- Carries the motor's magnet ring inside a robot joint and turns the first sun gear.
- Datum: the rear face of the front ball bearing, on the axis.
- Two 6805 bearings (25 x 37 x 7): one ends at the datum, the other starts 5.5 mm behind it.
- Magnet ring: bore 72, from 2.5 mm ahead to 13.5 mm behind.
- Sun gear's shank: 18 mm, entering from the front, from 10.4 mm ahead to 5.5 mm behind. Its rear 5.5 mm are knurled.
- Encoder ring: bore 17, starting 14.5 mm behind.
- A 12 mm tube passes through the middle and turns at another speed.
- 10 N m at peak, reversing; up to 5,200 rpm.
- Low inertia matters.
- 350 a year.

Everything here is round and must run true on one axis, so I turn it from 7075 bar. The two journals are 25.01 mm, a light press under the inner rings, with a 27.5 mm shoulder between them.

A flat web reaches out to the magnet ring. It fits between the bearings, so it is 4.5 mm thick. After its edge chamfers, 3.7 mm of rim is left to bond: 10 N m at 36 mm radius is 278 N on 836 mm², or 0.33 MPa, which is little for an adhesive.

Eight 15 mm holes take about 18 g out of the web. They leave 3.5 mm spokes and 4.2 mm under the rim.

The 18 mm bore runs 10.9 mm deep, to 0.5 mm behind the datum, and the next 5.5 mm are bored 17.5 mm. The shank's knurl should bite only between the bearings, where the web backs the hub, so that it does not swell a journal. A plain 18 mm bore would miss this: its knurl is 18.08 mm even before the ridges are raised, and on its way in from the front it would cut through 10.4 mm of that bore, under the front bearing. The step needs a knurl that is 0.5 mm smaller too, and I ask the sun's designer for it: 17.58 mm before its ridges are raised, and at most 17.9 mm over them. It then passes the front bore with 0.1 mm to spare, and bites only in the 5 mm behind the step. A sun with the 18.08 mm knurl must not go into this hub. Behind the knurl the bore narrows to 14 mm, 1 mm a side clear of the tube, and leaves a wall for the encoder ring's 17 mm seat.

The model, in CadQuery:

```python
"""Leg rotor hub. Z = 0 is the front face of the joint's housing; the brief's datum lies at z = -50.5, and ahead is +Z."""

import cadquery as cq

BOND = 0.06
JOURNAL_PRESS = 0.01
LEAD_IN, GAP = 0.4, 0.5
CROSSED_WIDTH = 8
FAST_WIDTH = 6
PIN_HEAD = 0.8
THIN_WASHER = 0.5
END_PLAY = 0.1
HUB_HOLE = 15
KNURL_STEP = 0.5  # by which the bore narrows between the bearings: the sun's knurl passes the front bore freely, and bites only there

slow_width = 10
fast_hub = 1  # on each side of a fast planet's teeth
carrier_thick = 6
crossed = ("RA8008", 80, 8)  # the output bearing: name, bore, width
nut_thick = 4
hollow = 13  # the bore of the slow sun
shank = 18
wall = 2.5
stator = (102, 80, 16, 2.5)  # outside, bore, stack, end winding
rotor_bore = 72
code_wheel = (17, 50)  # bore, outside
ball = ("6805", 25, 37, 7)  # name, bore, outside, width


def journal_for(width):
    """The length of a pin that carries a thrust washer and a hub of this width."""
    return THIN_WASHER + width + 2 * END_PLAY


def planet_room(width):
    return round(journal_for(width) + PIN_HEAD + GAP, 3)


def half_section(corners):
    """The half section of a turned piece, through (diameter, z) or (diameter, z, chamfer)."""
    spots, points = [cq.Vector(c[0] / 2, c[1]) for c in corners], []
    for k, corner in enumerate(corners):
        beside = (spots[k - 1], spots[(k + 1) % len(spots)])
        points += [spots[k] + (p - spots[k]).normalized() * corner[2] for p in beside] if len(corner) > 2 else [spots[k]]
    return cq.Workplane("XZ").polyline([(p.x, p.y) for p in points]).close()


fast_long = FAST_WIDTH + 2 * fast_hub
z_front = crossed[2] - CROSSED_WIDTH
z_nut = z_front - nut_thick
z_bearing = z_nut - crossed[2]
z_carrier = z_bearing - 2
z_middle = z_carrier - planet_room(slow_width) - carrier_thick
z_fast = z_middle - THIN_WASHER - END_PLAY - fast_hub - FAST_WIDTH
z_hub = z_fast - GAP
z_floor = z_middle - planet_room(fast_long)
z_wall = z_floor - wall
z_stack = z_wall - 1 - stator[3] - stator[2]
z_shield = z_stack - stator[3] - 1
z_front_ball = z_wall + 1 - ball[3]
z_rear_ball = z_shield + 4.5
z_shank = z_rear_ball + ball[3]

journal, rim, front, rear, tail = ball[1] + JOURNAL_PRESS, rotor_bore - BOND, z_front_ball, z_shank, code_wheel[0] - BOND

piece = half_section([
    (shank, z_hub, 0.3), (journal, z_hub, LEAD_IN), (journal, front), (journal + 2.5, front), (journal + 2.5, front - GAP),
    (rim, front - GAP, LEAD_IN), (rim, rear + GAP, LEAD_IN), (journal + 2.5, rear + GAP), (journal + 2.5, rear), (journal, rear),
    (journal, z_shield + 2.5, LEAD_IN), (tail, z_shield + 2.5), (tail, z_shield - GAP, 0.3),
    (hollow + 1, z_shield - GAP), (hollow + 1, rear - GAP), (shank - KNURL_STEP, rear - GAP),
    (shank - KNURL_STEP, front - GAP), (shank, front - GAP),
]).revolve(360, (0, 0, 0), (0, 1, 0))

holes = (
    cq.Workplane("XY", origin=(0, 0, front))
    .polarArray((journal + rim) / 4, 30, 360, 8)
    .circle(HUB_HOLE / 2)
    .extrude(rear - front)
)

result = piece.cut(holes)
```
